- Task: take the drive from a 750 W servo motor to one of three equal wheels that stand in a row on a robot's forearm axis.
- Datum: the shoulder of the motor shaft, with distances toward the shaft's end.
- Motor shaft: Ø19 mm, 34 long, with a 6 × 6 × 25 key from 6 to 31 and an M6 thread in its end.
- Driven wheel: module 1.5, 48 teeth, 20° pressure angle, axis 63 mm away, teeth from 36.5 to 48.5.
- Neighbouring wheels, same axis and Ø75 over the tips: teeth from 12.5 to 24.5 and from 60.5 to 72.5. Neither may be touched.
- Torque 2.4 N·m, 4.8 at peak; up to 4,600 rpm, reversing, in grease.
- 300 a year.

At 63 mm centres, a 48-tooth wheel of module 1.5 needs a 36-tooth pinion, 57 mm over the tips.

The nearer wheel decides the shape. Teeth at its level would overlap it by 37.5 + 28.5 − 63 = 3 mm. So the pinion starts as a plain 36 mm hub, which passes that wheel with 7.5 mm to spare. The teeth come only at the far end, from 35 to 49. Their 14 mm covers the wheel's 12 with some axial tolerance.

The bore and keyway run right through. A washer and an M6 bolt on the end face draw the hub against the shaft's shoulder, and there is room for both before the next wheel.

I turn, hob and broach it from 42CrMo4, harden the teeth by induction and grind the bore last. The peak tooth force is only 4.8 / 0.027 = 180 N, so hardening is for wear.

The model, in CadQuery:

```python
"""Bend pinion."""

import math
import cadquery as cq

LEAD_IN = 0.5

# the motor shaft's bore and its DIN 6885 A key
BORE = 19
KEY_WIDTH, KEY_HEIGHT, KEY_SUNK = 6, 6, 3.5
KEYWAY_TOP = BORE / 2 + KEY_HEIGHT - KEY_SUNK + 0.2

HUB = 36
MODULE, COUNT, START, END = 1.5, 36, 35, 49
TIP = MODULE * (COUNT + 2)
PRESSURE_ANGLE = 20
BACKLASH = 0.18


def polar(radius, angle):
    return radius * math.cos(math.radians(angle)), radius * math.sin(math.radians(angle))


def flank(module, count, backlash, past=0.0):
    """Points (radius, half the tooth's angle) up an involute flank."""
    pitch, alpha = module * count / 2, math.radians(PRESSURE_ANGLE)
    base, root, tip = pitch * math.cos(alpha), pitch - 1.25 * module, pitch + module + past
    points = []
    for k in range(6):
        r = root + (tip - root) * k / 5
        roll = math.acos(min(base / r, 1))
        points.append((r, math.degrees((math.pi * module - backlash) / (4 * pitch) + math.tan(alpha) - alpha - math.tan(roll) + roll)))
    return points


# hub and toothed rim, with a lead-in on each square outer corner
hub = cq.Workplane("XY").circle(HUB / 2).extrude(START).edges("<Z").chamfer(LEAD_IN)
rim = (
    cq.Workplane("XY", origin=(0, 0, START))
    .circle(TIP / 2)
    .extrude(END - START)
    .edges("%CIRCLE")
    .chamfer(LEAD_IN)
)
part = (
    hub.union(rim)
    .faces(">Z")
    .workplane(origin=(0, 0, END))
    .hole(BORE)
    .faces("<Z or >Z")
    .edges(cq.selectors.RadiusNthSelector(0))
    .chamfer(LEAD_IN)
)

# Spur teeth, the first on +x.
side, step = flank(MODULE, COUNT, BACKLASH, 0.1), 360 / COUNT
low, high = [polar(r, a) for r, a in side], [polar(r, step - a) for r, a in side]
gap = (
    cq.Workplane("XY", origin=(0, 0, START - 1))
    .moveTo(*low[0])
    .spline(low[1:], includeCurrent=True)
    .lineTo(*polar(side[-1][0] + 1, step / 2))
    .lineTo(*high[-1])
    .spline(high[-2::-1], includeCurrent=True)
    .close()
    .extrude(END - START + 2)
)
gaps = cq.Workplane("XY").polarArray(0, 0, 360, COUNT).eachpoint(lambda loc: gap.val().moved(loc))
part = part.cut(gaps)

keyway = cq.Workplane("XY").box(KEYWAY_TOP, KEY_WIDTH, END, centered=(False, True, False))

result = part.cut(keyway)
```
